Guide 850 Nl/min of air along a turbine's nose to a ring of holes (28 mm² in all), keep it from the spinning cup inside, and wash the cup's back.

Zero is the turbine's flange. The nose is 48 mm across up to 56 mm, with a 4 mm fillet at its root. A 42 mm ring spins from 56.4 to 58; the cup in front of it widens to 44 mm at 70.5. There a fixed front piece, open to 46.8 mm, presses you back. Its outer wall's bore starts at 58 mm, 62.4 wide, and narrows to 59.4 at 59.5.

The cover's inside narrows from 93.6 mm at 29 to 79 at 52. A 5 mm rinse tube, with its O-ring 3 mm from the end, comes along radius 34.5 at 300 degrees and ends at 46.5; it brings water at 8 bar. Needles round the cover stand at 80 kV, so take earth from the flange, which is bare where you touch it, and pass it on to the front piece. 100 a year.

Air outside, a spinning cup inside: a thin sleeve of anodised aluminium, turned from tube, parts the two. Anodising insulates, so the rear face and the front end face are masked and stay bare: they earth the sleeve and the front piece, which could otherwise charge up and spark.

The 48.1 mm bore centres it on the nose, and its rear edge is chamfered to clear the fillet. An O-ring in the bore at 7 mm and one at the front edge keep the shaping air out. In front of the nose the bore closes to 44 mm, 1 mm clear of the spinning ring, and flares to 46.8 at the end.

The outside is 54 mm, with a collar of 76.6 mm from 40 to 48.5 mm. A 5.1 mm socket, 7 mm deep, takes the rinse tube there. From its bottom a slanted 1.6 mm nozzle leads to the throat, aimed at the cup's back.

In front of the collar a cone falls away to the front piece. It leaves a ring gap of 0.8 mm, about 150 mm², five times the area of the holes, so the holes meter the air.

The part in CadQuery (millimetres):

```python
"""Inner shroud."""

import math
import cadquery as cq

POINT = math.tan(math.radians(31))  # height of a 118 degree drill point, per mm of radius


def polar(r, angle, z=0.0):
    return (r * math.cos(math.radians(angle)), r * math.sin(math.radians(angle)), z)


AIR_R = 34.5
GROOVE_DEPTH = 1.2
GROOVE_W = 2


def groove(r, floor, z, w=GROOVE_W):
    """The four corners of an O-ring groove at height z, upward."""
    return [(r, z - w / 2), (floor, z - w / 2), (floor, z + w / 2), (r, z + w / 2)]


BODY_S = 50
BODY_L = 129
BACK_RINSE_ANGLE = 300  # a branch of the cup rinse, to the outside of the cup
RINSE_TUBE_SEAT = 7
RINSE_SOCKET_D = 5.1
TURBINE_S = BODY_S + BODY_L
CAP_FLOOR = 9
THRUST_H = 6
WHEEL_ROOM = 7
BEARING_FLANGE = 10
CAP_H = CAP_FLOOR + THRUST_H + WHEEL_ROOM + BEARING_FLANGE
HOUSING_S = TURBINE_S + CAP_H
HOUSING_L = 60
HOUSING_FLANGE = 10
NOSE_R = 24
CARRIER_S = HOUSING_S + HOUSING_L
CARRIER_H = 6
CUP_S = CARRIER_S + CARRIER_H  # the shaft's nose, and the gauge plane of the cup's cone

TIP_S = 279
TIP_H = 15.5
TIP_WALL = 3
TIP_THROAT_R = 23.4
SHROUD_S = HOUSING_S + HOUSING_FLANGE
SHROUD_L, SHROUD_SEAL_Z = TIP_S + TIP_H - TIP_WALL - SHROUD_S, 7
SHROUD_STEP = CUP_S + 1 - SHROUD_S
SHROUD_FOOT_R, SHROUD_R, SHROUD_THROAT_R = 30.5, 27, 22
SHROUD_COLLAR_R, SHROUD_COLLAR_Z, SHROUD_COLLAR_H = 38.3, 40, 8.5  # takes the rinse tube
CHAMFER = 0.3
SHROUD = [
    (NOSE_R + 4.3, 0),
    (SHROUD_FOOT_R - CHAMFER, 0),
    (SHROUD_FOOT_R, CHAMFER),
    (SHROUD_FOOT_R, 9),
    (SHROUD_R, 15),
    (SHROUD_R, SHROUD_COLLAR_Z),
    (SHROUD_COLLAR_R - CHAMFER, SHROUD_COLLAR_Z),
    (SHROUD_COLLAR_R, SHROUD_COLLAR_Z + CHAMFER),
    (SHROUD_COLLAR_R, SHROUD_COLLAR_Z + SHROUD_COLLAR_H),
    (SHROUD_R + 1.6, SHROUD_L - 11),
    (SHROUD_R, SHROUD_L - 8.5),
    (SHROUD_R, SHROUD_L - 7),
    (NOSE_R + 1.8, SHROUD_L - GROOVE_DEPTH),
    (NOSE_R, SHROUD_L - GROOVE_DEPTH),
    (NOSE_R, SHROUD_L),
    (TIP_THROAT_R, SHROUD_L),
    (SHROUD_THROAT_R, SHROUD_L - 2.5),
    (SHROUD_THROAT_R, SHROUD_STEP),
    (NOSE_R + 0.05, SHROUD_STEP),
    *groove(NOSE_R + 0.05, NOSE_R + GROOVE_DEPTH, SHROUD_SEAL_Z)[::-1],
    (NOSE_R + 0.05, 4.25),
]
BACK_NOZZLE_D = 1.6
BACK_NOZZLE = cq.Vector(*polar(SHROUD_THROAT_R, BACK_RINSE_ANGLE, SHROUD_L - 6.5))  # aimed at the back of the cup

shroud = cq.Workplane("XZ").polyline(SHROUD).close().revolve(360, (0, 0, 0), (0, 1, 0))

# socket of the rinse tube, with a countersunk mouth and a drill point
socket_r = RINSE_SOCKET_D / 2
sink_r = socket_r + 0.5
socket = (
    cq.Workplane("XZ")
    .polyline([
        (0, 0),
        (sink_r, 0),
        (socket_r, sink_r - socket_r),
        (socket_r, RINSE_TUBE_SEAT),
        (0, RINSE_TUBE_SEAT + socket_r * POINT),
    ])
    .close()
    .revolve(360, (0, 0, 0), (0, 1, 0))
    .translate(polar(AIR_R, BACK_RINSE_ANGLE, SHROUD_COLLAR_Z))
)

# slanted nozzle, drilled from 1 mm before its mouth to as far beyond its end in the socket
nozzle_end = cq.Vector(*polar(AIR_R - 0.9, BACK_RINSE_ANGLE, SHROUD_COLLAR_Z + RINSE_TUBE_SEAT + 1.2))
run = nozzle_end - BACK_NOZZLE
nozzle = (
    cq.Workplane(cq.Plane(origin=BACK_NOZZLE - run.normalized(), normal=run))
    .circle(BACK_NOZZLE_D / 2)
    .extrude(run.Length + 2)
)

result = shroud.cut(socket).cut(nozzle)
```
